Design the end insulator for a motor stator with one coil on each tooth. It lies between the iron's end face and the wire, and keeps each coil in its place. The same part should fit both ends, so the quantity is 4,000 a year.

The iron's end face is the datum. Bore 56; 12 teeth, each 7 wide between radii 30 and 44, with tips spreading inside radius 30. Slot openings are 2.5 wide at the bore. Two holes of 2.1 mm, at radius 46.2 and opposite each other, each in line with a tooth, are for locating. Slot liners pass through the insulator's plane. The parts around it leave a 98 mm bore.

The coils build up to 6.6 mm over the insulator at the yoke. A 2 mm winding needle lays wire of 1 mm and needs a free lane between neighbouring coils. Windings reach class F temperature, and varnish follows.

Twelve pairs of thin walls on a slotted plate suit moulding, here in glass-filled nylon, PA6-GF30. The glass keeps the walls stiff while wire is pulled against them; the nylon's life at class F temperature is still to be tested.

The plate is 1.5 thick and 95 across, and its slots repeat the iron's, so the liners slide straight through. Its bore is 56.4, which keeps plastic 0.2 mm behind the iron's bore, out of the rotor's way.

Each tooth has two walls, 1.2 thick and 7 high, just above the coil's 6.6. They stand inside radius 30 and outside radius 44, which leaves the whole 14 mm of tooth for wire. The inner wall stops 0.5 short of the tooth tip's edges at radius 30, and 0.18 short at its face toward the bore, since those edges slope. The outer one stops about 2.5 mm from the slot's middle. Both keep the needle's lane open. The walls taper by half a degree so that they leave the mould.

Two pegs, 2 mm across and 2 long, turn the part into line with the iron; their ends are chamfered to find the holes.

The model, in build123d:

```python
"""Large insulator."""

import math
from collections import namedtuple
from types import SimpleNamespace
from build123d import *

BREAK = 0.3
LEAD = 0.5
DRAFT = 1
Bearing = namedtuple("Bearing", "code bore outer width land edge grams")
B6204 = Bearing("6204-2RS C3", 20, 47, 14, 28.6, 1, 106)
B6202 = Bearing("6202-2RS C3", 15, 35, 11, 21.4, 0.6, 45)
Gland = namedtuple("Gland", "thread length flats high bore")
GLAND_16 = Gland(16, 8, 19, 24, 10)
GLAND_20 = Gland(20, 8, 25, 27, 13)
FLANGE = 90
FLANGE_CORNER_D = 120
SLOTS = 12
SHEET = 0.5
SLOT_OPENING = 2.5
INSULATOR_T = 1.5
INSULATOR_WALL = 1.2
INSULATOR_BACK = 0.2
PEG_D, PEG_L = 2, 2  # two pegs locate each insulator in its stack
SLOT_BACK_R = 8
WINDING_LANE = SLOT_OPENING  # stays free between two coils, for a needle of 2 that lays one strand at a time
SMALL = SimpleNamespace(
    name="Small", z=135, frame=86, length=89, corner=4, notch=28, notch_inner=7, notch_outer=1.5,
    adapter=FLANGE, adapter_corner_d=FLANGE_CORNER_D, flange=11, front=24, rear=28,
    pilot=73, pilot_h=2, holes=69.6 * math.sqrt(2), screw=5, screw_l=25, shaft=14, shaft_out=32,  # the face of frame 86 (NEMA 34)
    spigot=80, spigot_l=1.8, room=77, bearing=B6202,
    tie=4, tie_l=70, tie_r=43.5, tie_angle=31, tie_sunk=5, tie_counterbore=7.5,
    stack_z=26, stack=33, bore=42, tooth=5, tip=22.5, yoke=36, insulator=76.2, wall_h=5.5,
    core=35, core_bore=20, gland=GLAND_16, gland_r=30.5, lead=2.6,
    magnet_arc=32,  # for low cogging: 3.5% of the rated torque
    turns=17, strands=2, wire=0.9, link=1.8,  # 37.5 V of back EMF at rated speed
    volts=48, watts=450, rpm=3000)
LARGE = SimpleNamespace(
    name="Large", z=150, frame=110, length=148, corner=4, notch=36, notch_inner=9, notch_outer=3.5,
    adapter=110, adapter_corner_d=150, flange=12, front=17, rear=19,
    pilot=95, pilot_h=3, holes=130, screw=6, screw_l=30, shaft=19, shaft_out=45,  # the face of frame 110
    spigot=102, spigot_l=3.5, room=98, bearing=B6204,
    tie=5, tie_l=135, tie_r=56, tie_angle=32, tie_sunk=6, tie_counterbore=9,
    stack_z=36, stack=65, bore=56, tooth=7, tip=30, yoke=44, insulator=95, wall_h=7,
    core=48, core_bore=24, gland=GLAND_20, gland_r=34, lead=4.8,
    magnet_arc=31,  # for low cogging: 3.5% of the rated torque
    turns=6, strands=6, wire=1, link=2.8,  # 18.3 V of back EMF at rated speed
    volts=24, watts=750, rpm=1500)
Round = namedtuple("Round", "size")


def polar(r, angle):
    return r * math.cos(math.radians(angle)), r * math.sin(math.radians(angle))


def swung(points, angle):
    c, s = polar(1, angle)
    return [(p[0] * c - p[1] * s, p[0] * s + p[1] * c, *p[2:]) for p in points]


def bolt_circle(diameter, count, start):
    return [polar(diameter / 2, start + 360 * k / count) for k in range(count)]


def trace(points, closed=True):
    """The path through corners (a, b) or (a, b, Round or Bevel), as (point, radius): an arc leads to the point if the radius isn't 0, to the left if it is positive."""
    path = []
    for k, corner in enumerate(points):
        here = Vector(*corner[:2])
        if len(corner) == 2 or not closed and k in (0, len(points) - 1):
            path.append(((here.X, here.Y), 0))
            continue
        back, ahead = ((Vector(*p[:2]) - here).normalized() for p in (points[k - 1], points[(k + 1) % len(points)]))
        size, arc = corner[2].size, isinstance(corner[2], Round)
        reach = size / math.tan(math.radians(back.get_angle(ahead)) / 2) if arc else size
        start, end = here + back * reach, here + ahead * reach
        path += [((start.X, start.Y), 0), ((end.X, end.Y), math.copysign(size, ahead.cross(back).Z) if arc else 0)]
    return path


def arc_centre(a, b, radius):
    """The centre of the short arc from a to b, which turns left if the radius is positive."""
    chord = math.dist(a, b)
    off = math.copysign(math.sqrt(max(radius**2 - chord**2 / 4, 0)), radius) / chord
    return (a[0] + b[0]) / 2 - off * (b[1] - a[1]), (a[1] + b[1]) / 2 + off * (b[0] - a[0])


def arc(a, b, radius):
    centre = Vector(arc_centre(a, b, radius))
    return Edge.make_three_point_arc(a, centre + ((Vector(a) + Vector(b)) / 2 - centre).normalized() * abs(radius), b)


def outline(points, plane=Plane.XY):
    """The sketch inside those corners."""
    path = trace(points)
    edges = [arc(a, b, r) if r else Edge.make_line(a, b) for (a, _), (b, r) in zip(path[-1:] + path, path) if math.dist(a, b) > 1e-6]
    face = Face(Wire(edges))
    return plane.location * (face if face.normal_at().Z > 0 else -face)


HALF_SLOT = 180 / SLOTS


def slot_side(m, lining=0):
    """Half a slot, beside the tooth on x: from the opening under the tooth's tip, along its flank, to the slot's middle at the yoke."""
    slope, back = math.tan(math.radians(HALF_SLOT)), SLOT_OPENING / 2 / math.cos(math.radians(HALF_SLOT))
    tip, side, yoke = m.tip + lining, m.tooth / 2 + lining, m.yoke - lining
    return [(tip, tip * slope - back), (tip, side), (yoke, side), (yoke, yoke * slope)]


def both_sides(side):
    """A slot's side and its mirror image, about the slot's middle on x."""
    half = swung(side, -HALF_SLOT)
    return half + [(p[0], -p[1], *p[2:]) for p in reversed(half[:-1])]


def slot_wall(m, lining=0, radius=SHEET / 2):
    """A slot's wall from one tooth's tip round to the next one's, with its corners rounded."""
    lip, neck, foot, back = slot_side(m, lining)
    return both_sides([lip, (*neck, Round(radius)), (*foot, Round(radius)), (*back, Round(SLOT_BACK_R - lining))])


def punched_slot(m):
    mouth = m.bore / 2 - 2
    return [(mouth, -SLOT_OPENING / 2), *slot_wall(m), (mouth, SLOT_OPENING / 2)]


def peg_places(m):
    return bolt_circle(m.insulator - PEG_D - 2 * BREAK, 2, 0)


def slot_pattern():
    return PolarLocations(0, SLOTS, HALF_SLOT)


LeadPlug = namedtuple("LeadPlug", "ways pitch high long rim")
SIGNAL_PLUG, SMALL.plug, LARGE.plug = LeadPlug(5, 2.5, 6, 14, 1.5), LeadPlug(3, 8, 8, 25, 0), LeadPlug(3, 16, 16, 48, 0)
m = LARGE

t, window = INSULATOR_T, outline(punched_slot(m))
with BuildPart() as cap:
    with BuildSketch():
        Circle(m.insulator / 2)
        Circle(m.bore / 2 + INSULATOR_BACK, mode=Mode.SUBTRACT)
        with slot_pattern():
            add(window, mode=Mode.SUBTRACT)
    extrude(amount=t)
    with BuildSketch():
        with Locations(*peg_places(m)):
            Circle(PEG_D / 2)
    extrude(amount=-PEG_L)
    chamfer(cap.edges().group_by(Axis.Z)[0], BREAK)
    with BuildSketch(Plane.XY.offset(t)):
        with PolarLocations(m.tip - INSULATOR_WALL / 2, SLOTS):
            Rectangle(INSULATOR_WALL, 2 * (slot_side(m)[0][1] - LEAD))
        with PolarLocations(m.yoke + INSULATOR_WALL / 2, SLOTS):
            Rectangle(INSULATOR_WALL, 2 * (slot_side(m)[-1][1] - WINDING_LANE))
    extrude(amount=m.wall_h, taper=DRAFT / 2)

result = cap.part
```
